We need the red glazing for the "face" of a small toy drone: two eyes and a crescent in its white ABS dome.

Datum: middle of the craft, nose toward -y, z up from the shell seam. The dome wall is 1 mm thick. Its outside is an oval arch, with half width and height of 14.2 and 7.4 mm at y = -33, 16.8 and 11.9 at y = -20, and 17.8 and 15.1 at y = -4.

The eye openings span x = 4.85 to 11.55 each side, y = -33.45 to -22.55. The crescent spans x = ±7.8, y = -7.3 to 0.8. Two ABS pegs, 1.6 mm across at the tip and drafted 1 degree, hang from the dome at y = -26 and -13 on the centre line; their ends will be headed with a hot iron, the heads seating at z = 7.0 and 10.9.

Stay above the seam. No load beyond fingertips. 100,000 a year.

Three separate lenses would mean three fixings and three chances to sit crooked. One moulding covers all the openings: a pane 1.1 mm thick follows the inside of the dome 0.05 mm below it, with a 5.6 mm wide spine joining eyes and crescent.

The lenses rise from the pane into the openings with 0.1 mm of gap all round. They stop 0.12 mm under the outer skin, so the dome takes the scratches.

Round bosses, 3.4 mm across, give each peg a flat seat at the heights asked for. Their 1.8 mm holes leave up to 0.1 mm round the peg, and a headed peg then grips a flat face although the pane is curved. Flat tops, 1.45 mm above the seats, would run into the sloping dome at their front edges, by about 0.06 mm at y = -26 and 0.15 mm at y = -13, and hold the pane off its place. So the bosses end inside the pane, and only its own upper face lies against the dome, 0.05 mm below it.

Tinted polycarbonate, injection moulded, has a colour that can't wear off. It also softens at a higher temperature than the ABS pegs, so it stands the heading. Nothing is undercut from inside the dome, so a two-part mould on a domed parting makes it.

The model, in build123d:

```python
"""Red window."""

import functools
import math
from bisect import bisect
from itertools import accumulate
from build123d import *

WALL, BAY_WALL = 1.0, 1.1  # the lower shell is thicker round the battery
UPPER, LOWER = 1, -1
GAP = 0.1  # between mouldings that fit together
NOSE, BROW_LEAN, FACE_TILT = -39.5, 3, 8
TAIL, TAIL_LEAN = 38, 1
HULL = [  # y, half width, height, depth, fullness above and below (2 is an ellipse), pinch of the crown
    (-40, 11.2, 3.9, 13.1, 4.4, 4.0, 0.05),
    (-37, 12.8, 5.5, 13.9, 3.6, 3.7, 0.05),
    (-33, 14.2, 7.4, 14.9, 3.1, 3.3, 0.06),
    (-27, 15.6, 9.7, 16.2, 2.8, 3.1, 0.08),
    (-20, 16.8, 11.9, 17.2, 2.6, 3.3, 0.12),
    (-12, 17.5, 13.8, 17.8, 2.4, 3.8, 0.17),
    (-4, 17.8, 15.1, 18.0, 2.3, 4.2, 0.22),
    (4, 17.8, 15.9, 18.0, 2.2, 4.5, 0.26),
    (12, 17.4, 15.9, 18.0, 2.2, 4.7, 0.28),
    (20, 16.7, 14.7, 18.0, 2.2, 4.8, 0.28),
    (27, 15.8, 12.4, 17.9, 2.3, 5.0, 0.26),
    (33, 14.8, 9.0, 17.8, 2.6, 5.2, 0.2),
    (38.5, 13.8, 4.6, 17.7, 3.2, 5.4, 0.1)]
END_ROUND = 0.7
EYE = [(4.9, -29.5), (11.1, -22.6), (11.5, -23.0), (11.5, -24.7), (8.7, -29.5), (5.6, -33.4), (4.9, -33.4)]
CRESCENT = [(7.8, -7.3), (7.2, -3.4), (5.8, -0.8), (3.8, 0.3), (2.0, 0.8), (0, 0.1)]
PANE = [(3, -29.5), (3.5, -34.8), (6.5, -34.8), (12.7, -26), (12.7, -21.4), (9.6, -21.4), (6.4, -24.6), (2.8, -24.6), (2.8, -8.6), (9, -8.6), (8.4, -2.4), (5, 2.2)]
LENS_SINK, PANE_T = 0.12, 1.1
STAKES = [(-26, 7.0), (-13, 10.9)]  # y, height of the pane's seat
STAKE_D = 1.6
STAKE_HEAD_D = 2.8
FLOW_Y = -24


def tan(degrees):
    return math.tan(math.radians(degrees))


UP = (Align.CENTER, Align.CENTER, Align.MIN)


def hull_section(side, y, half, height, depth, full_above, full_below, pinch):
    """A smooth oval across the hull, widest at the seam. It begins and ends on the far side from the half that is wanted."""
    quarters = []
    for high, n, lean in ((-depth, full_below, 0.05), (height, full_above, pinch)):
        rises = [(math.sin(t) ** (2 / n), abs(math.cos(t)) ** (2 / n)) for t in (k * math.pi / 800 for k in range(401))]
        fine = [Vector(half * out * (1 - lean * up * up), y, high * up) for up, out in rises]
        run = [0, *accumulate((b - a).length for a, b in zip(fine, fine[1:]))]
        spots = [(bisect(run, s := run[-1] * k / 8) - 1, s) for k in range(8)]
        quarters.append([fine[i] + (fine[i + 1] - fine[i]) * ((s - run[i]) / (run[i + 1] - run[i])) for i, s in spots] + [Vector(0, y, high)])
    flank = (quarters[0][::-1] + quarters[1][1:])[::side]
    points = flank + [Vector(-p.X, y, p.Z) for p in flank[-2:0:-1]]
    return Face(Wire([Edge.make_spline(points, periodic=True, parameters=list(range(len(points) + 1)))]))


@functools.cache
def hull(inset=0.0, side=UPPER):
    """The central body, so far inside its skin."""
    sections = []
    for k, row in enumerate(HULL):
        a, b = HULL[max(k - 1, 0)], HULL[min(k + 1, len(HULL) - 1)]
        deep = inset * BAY_WALL / WALL if side == LOWER and row[0] > FLOW_Y else inset
        sizes = [row[i] - deep * math.hypot(1, (b[i] - a[i]) / (b[0] - a[0])) for i in (1, 2, 3)]
        sections.append(hull_section(side, row[0], *sizes, *row[4:]))
    with BuildPart() as body:
        loft(sections)
        with BuildSketch(Plane.YZ) as ends:
            Polygon((NOSE + inset + 20 * tan(BROW_LEAN), 20), (NOSE + inset, 0), (NOSE + inset + 20 * tan(FACE_TILT), -20),
                    (TAIL - inset - 20 * tan(TAIL_LEAN), -20), (TAIL - inset, 0), (TAIL - inset - 20 * tan(TAIL_LEAN), 20), align=None)
            fillet(ends.vertices().filter_by_position(Axis.Y, -1, 1), 12)
        extrude(amount=20, both=True, mode=Mode.INTERSECT)
        if not inset:
            fillet([e for e in body.edges() if e.geom_type != GeomType.LINE and abs(e.center().Y) > TAIL - 2], END_ROUND)
    return body.part


def mirrored(half):
    """An outline from its +x half."""
    return [*half, *[(-x, y) for x, y, *_ in half[::-1] if x]]


def window_outlines(grow=0.0):
    """Two eyes and the crescent, seen from above."""
    with BuildSketch() as windows:
        Polygon(*EYE[::-1], align=None)
        offset(amount=grow + 0.05)
        mirror(about=Plane.YZ)
        with BuildLine():
            root = (CRESCENT[0][0] + grow, CRESCENT[0][1] - grow)
            arch = Spline(*mirrored([root, *[Vector(p) + Vector(p[0], p[1] - root[1]).normalized() * grow for p in CRESCENT[1:]]]))
            Line(arch @ 1, arch @ 0)
        make_face()
    return windows.sketch


with BuildPart() as lenses:
    add(hull(LENS_SINK))
    extrude(window_outlines(-GAP), amount=20, dir=(0, 0, 1), mode=Mode.INTERSECT)
with BuildPart() as bosses:  # flat seats for the heads of the pegs; they end halfway up the pane, clear of the dome
    add(hull(WALL + 0.05 + PANE_T / 2))
    with Locations(*[(0, y, seat) for y, seat in STAKES]):
        Cylinder(STAKE_HEAD_D / 2 + 0.3, 1.45, align=UP, mode=Mode.INTERSECT)
with BuildPart() as pane:
    with BuildSketch() as plan:
        Polygon(*mirrored(PANE), align=None)
        fillet(plan.vertices(), 1)
    extrude(amount=20)
    add(hull(WALL + 0.05), mode=Mode.INTERSECT)
    add(lenses.part)
    add(hull(WALL + 0.05 + PANE_T), mode=Mode.SUBTRACT)
    add(bosses.part)
    for y, seat in STAKES:
        with Locations((0, y, seat)):
            Cylinder(STAKE_D / 2 + GAP, 8, mode=Mode.SUBTRACT)

result = pane.part
```
